Bottom plate of a gyro toy, 100,000 a year. Datum: motor shaft, z 0 at the underside.

- Stand: 7 mm pads at (±26, ±26), z 0.
- Upper deck: 8 mm posts at (±39, ±23) end at z 10.5, with 5.3 mm spigots 1.5 long.
- Keys down those posts: 2.8 mm shank, 4.6 by 1.4 mm bar, in along x, turned 90° clockwise to bear at z 1.
- Guards: feet at (±34, ±29), z 3.8, with 3.1 mm pegs 3.7 long, held upright.
- Flywheel: 81 mm across, lower edge at z 7.2; open below, 24 mm across round the shaft, up to its hub at z 9.2.
- Shaft bush: 4 mm across, 3 long, flange seated at z 7.9.
- Gears: up to z 4.4 within 6.6 mm of the shaft.
- Gearbox: top at z 2.1, within y ±10.5. Its feet meet z 0 at x ±23, round 5.3 mm bores; 2.2 mm tapping screws enter 5.1 mm.

Loads: 1.8 N weight, 3 N sideways at the bush.

This is a shallow ABS tray, injection moulded, 3.4 mm deep with a 1.2 mm plate. The rim and two ribs at y ±14, outside the gearbox, stiffen it. The band is 26.5 mm to each side, so its long rims land on the stand's pads.

Half posts rise to z 10.5 and leave about 0.8 mm to the flywheel. Each has a 5.5 mm bore for the spigot and a 2.8 mm ledge at its foot. The ledge has a slot for the key's bar and, underneath, two ramps that lead to lands at z 1 and a stop.

A hump with 1.2 mm walls clears the gears, and a boss on it holds the bush. Screw bosses of 5.2 mm locate the gearbox's feet and rise to z 5.6 for thread length. Crush ribs in the ears grip the guards' pegs.

The core forms the top and the deep bores, so the deck stays on it and is ejected from there.

The part in CadQuery (millimetres):

```python
"""Lower deck. Here z is measured from the foot of the stand, so the deck's underside, the brief's z 0, is at z 54."""

import cadquery as cq
from math import atan2, degrees, dist, radians, sqrt, tan

WALL = 1.2
DRAFT = 1
PLAY = 0.1
CRUSH_W, CRUSH_TIGHT = 0.8, 0.06  # crush ribs
LEAD_IN = 0.3
EDGE, SEAM_BREAK = 0.5, 0.15  # the decks' rounded edges, and the chamfers where their posts meet
MARK_D, MARK_DEPTH = 5.5, 0.1  # ejector marks
ARROW_L, ARROW_HEAD, ARROW_W, ARROW_SHAFT = 5, 2.4, 3.8, 1.6
STAND_H = 54
LOWER_Z, LOWER_TOP = STAND_H, 57.4
LOWER_UNDER, LOWER_WIDEST = LOWER_TOP - WALL, LOWER_TOP - EDGE
LOWER_R, LOWER_HALF = 44.8, 26.5
SEAM_Z = 64.5
POST_X, POST_Y, POST_D = 39, 23, 8
EAR_X, EAR_Y, EAR_D, EAR_H, EAR_WEB = 34, 29, 6.8, 3.8, 4.6
LOWER_MARK = (36.5, 15.5)
LOWER_ARROW = 42.4
SPIGOT_H = 1.5
LEDGE = 2.8
HUMP_D, HUMP_UNDER = 14, 58.9
SCREW_X, SCREW_BOSS_D, SCREW_BOSS_TOP, SCREW_PILOT = 23, 5.2, 59.6, 1.75
RIB, RIB_H, RIB_Y = 1, 2, 14
COLLAR_D = 5.5
SHANK_D = 2.8
BAR_L = 4.6
BAR_W = 1.4
KEYHOLE_PLAY = 0.25
RAMP, RAMP_SINK, RAMP_D = tan(radians(10)), 1, 5.1
GUARD_Z = LOWER_Z + EAR_H
GUARD_PEG_D = 3.1
BUSH_D = 4
BUSH_L = 3
BUSH_TOP = HUMP_UNDER + BUSH_L
SLOPE = tan(radians(DRAFT))


def four(x, y):
    """The four places that mirror each other about both middle planes."""
    return [(x, y), (-x, y), (-x, -y), (x, -y)]


def bearing(a, b):
    return degrees(atan2(b[1] - a[1], b[0] - a[0]))


def level(z):
    return cq.Workplane("XY", origin=(0, 0, z))


def copies(places, part):
    """The part, made about the z axis, repeated at each place."""
    shape = part.val()
    return cq.Workplane(obj=cq.Compound.makeCompound([shape.moved(cq.Location((x, y, 0))) for x, y in places]))


def boss(places, d, start, end, draft=DRAFT):
    """Round bosses or cored holes along z, d across at start and drafted toward end."""
    if draft:
        height = abs(end - start)
        far = d / 2 - height * tan(radians(draft))
        cone = cq.Solid.makeCone(d / 2, far, height, cq.Vector(0, 0, start), cq.Vector(0, 0, end - start))
        return copies(places, cq.Workplane(obj=cone))
    return copies(places, level(start).circle(d / 2).extrude(end - start))


def seat(places, d, mouth, floor, lead=LEAD_IN):
    """Straight holes along z, with a lead-in at the mouth."""
    hole = boss(places, d, mouth, floor, draft=0)
    return hole.union(boss(places, d + 2 * lead, mouth, mouth + (lead if floor > mouth else -lead), draft=45))


def peg(places, d, root, tip):
    """Straight pegs along z, with a chamfered tip."""
    shoulder = tip - (LEAD_IN if tip > root else -LEAD_IN)
    return boss(places, d, root, shoulder, draft=0).union(boss(places, d, shoulder, tip, draft=45))


def block(places, length, width, start, end, draft=DRAFT):
    """Rectangular ribs or pockets along z, of that size at start and drafted toward end."""
    return copies(places, level(start).rect(length, width).extrude(end - start, taper=draft))


def keyhole(places, start, end):
    """The hole that lets a key's shank and cross bar through; the bar passes along x."""
    shank = boss(places, SHANK_D + KEYHOLE_PLAY, start, end, draft=0)
    return shank.union(block(places, BAR_L + KEYHOLE_PLAY, BAR_W + KEYHOLE_PLAY, start, end, draft=0))


def ramps(places, face):
    """Two tracks sunk in the underside of a keyhole's ledge. Turned clockwise, the cross bar climbs a ramp, comes onto a land and meets a wall at the quarter turn."""
    r, land = RAMP_D / 2, BAR_W / 2
    wall = land + PLAY / 2
    half = (
        cq.Workplane("XZ")
        .polyline([(-r, 0), (wall, 0), (wall, RAMP_SINK), (-land, RAMP_SINK), (-r, RAMP_SINK + (r - land) * RAMP)])
        .close()
        .extrude(-r)
        .intersect(cq.Workplane("XY").circle(r - 0.01).extrude(LEDGE))
    )
    tracks = half.union(half.rotate((0, 0, 0), (0, 0, 1), 180))
    return copies(places, tracks.translate((0, 0, face)))


def ribbed_seat(places, d, mouth, floor):
    """Holes, open upward, that clear a peg of d and grip it with four crush ribs."""
    room = boss(CENTRE, d + 2 * PLAY, mouth, floor, draft=0.5)
    for length, width in ((2 * d, CRUSH_W), (CRUSH_W, 2 * d)):
        room = room.cut(block(CENTRE, length, width, mouth, floor, draft=0))
    room = room.union(boss(CENTRE, d - CRUSH_TIGHT, mouth, floor, draft=0))
    room = room.union(boss(CENTRE, d + 3 * PLAY, mouth, mouth - 2 * LEAD_IN, draft=25))
    return copies(places, room)


def spigot_seat(places, mouth, floor):
    """A straight seat for a spigot, and the drafted bore behind it."""
    step = mouth + (SPIGOT_H if floor > mouth else -SPIGOT_H)
    return seat(places, COLLAR_D, mouth, step).union(boss(places, COLLAR_D, step, floor))


def arrow(tip, z):
    """The shallow arrow that marks a deck's front."""
    neck = tip - ARROW_HEAD
    side = [(neck, ARROW_W / 2), (neck, ARROW_SHAFT / 2), (tip - ARROW_L, ARROW_SHAFT / 2)]
    outline = [(tip, 0), *side, *[(x, -y) for x, y in side[::-1]]]
    return level(z).polyline(outline).close().extrude(-MARK_DEPTH)


POSTS = four(POST_X, POST_Y)
EARS = four(EAR_X, EAR_Y)
SCREWS = [(SCREW_X, 0), (-SCREW_X, 0)]
CENTRE = [(0, 0)]


def deck_plan(radius, half, start, end, draft=DRAFT):
    """A band with round ends, of that size at start and drafted toward end."""
    disc = boss(CENTRE, 2 * radius, start, end, draft)
    return disc.intersect(block(CENTRE, 2 * radius + 2, 2 * half, start, end, draft))


def ear_webs(start, end):
    """The webs that tie each ear to its post."""
    webs = cq.Workplane("XY")
    for ear, post in zip(EARS, POSTS):
        web = block(CENTRE, dist(ear, post), EAR_WEB, start, end)
        web = web.rotate((0, 0, 0), (0, 0, 1), bearing(ear, post))
        webs = webs.add(web.translate(((ear[0] + post[0]) / 2, (ear[1] + post[1]) / 2, 0)))
    return webs


def half_posts(root):
    """A deck's halves of the four posts, chamfered at the seam."""
    neck = SEAM_Z + (SEAM_BREAK if root > SEAM_Z else -SEAM_BREAK)
    tips = boss(POSTS, POST_D - 2 * abs(neck - root) * SLOPE, neck, SEAM_Z, draft=45)
    return boss(POSTS, POST_D, root, neck).union(tips)


# Tray, open below, with the ears and their webs
deck = deck_plan(LOWER_R, LOWER_HALF, LOWER_TOP, LOWER_Z).faces(">Z").edges().fillet(EDGE)
deck = deck.cut(deck_plan(LOWER_R - WALL, LOWER_HALF - WALL, LOWER_Z, LOWER_UNDER, draft=3 * DRAFT))
deck = deck.union(
    block([(0, RIB_Y), (0, -RIB_Y)], 2 * sqrt(LOWER_R**2 - RIB_Y**2) - WALL, RIB, LOWER_UNDER, LOWER_UNDER - RIB_H)
)
deck = deck.union(ear_webs(LOWER_WIDEST, LOWER_Z))
ears = boss(EARS, EAR_D, LOWER_WIDEST, LOWER_Z).union(boss(EARS, EAR_D, LOWER_WIDEST, GUARD_Z))
deck = deck.union(ears.faces(">Z").edges().fillet(EDGE))
deck = deck.cut(ribbed_seat(EARS, GUARD_PEG_D, GUARD_Z, LOWER_Z))  # they hold the guards upright

# Posts
deck = (
    deck.union(boss(POSTS, POST_D, LOWER_WIDEST, LOWER_Z))
    .union(half_posts(LOWER_WIDEST))
    .cut(spigot_seat(POSTS, SEAM_Z, LOWER_Z + LEDGE))
    .cut(keyhole(POSTS, LOWER_Z, LOWER_Z + LEDGE))
    .cut(ramps(POSTS, LOWER_Z))
)

# Hump over the pinion and crown gear, with the seat of the bush
deck = (
    deck.union(boss(CENTRE, HUMP_D + 2 * WALL, LOWER_TOP, HUMP_UNDER + WALL))
    .cut(boss(CENTRE, HUMP_D + 2 * PLAY, LOWER_UNDER, HUMP_UNDER, draft=3 * DRAFT))
    .union(boss(CENTRE, BUSH_D + 2.4 * WALL, HUMP_UNDER + WALL, BUSH_TOP))
    .cut(seat(CENTRE, BUSH_D, BUSH_TOP, HUMP_UNDER))
)

# Bosses that pilot and hold the gearbox
deck = (
    deck.union(peg(SCREWS, SCREW_BOSS_D, LOWER_UNDER, LOWER_Z))
    .union(boss(SCREWS, SCREW_BOSS_D, LOWER_TOP, SCREW_BOSS_TOP))
    .cut(seat(SCREWS, SCREW_PILOT, LOWER_Z, SCREW_BOSS_TOP))
    .cut(boss(four(*LOWER_MARK), MARK_D, LOWER_TOP, LOWER_TOP - MARK_DEPTH))
    .cut(arrow(LOWER_ARROW, LOWER_TOP))
)

result = deck
```
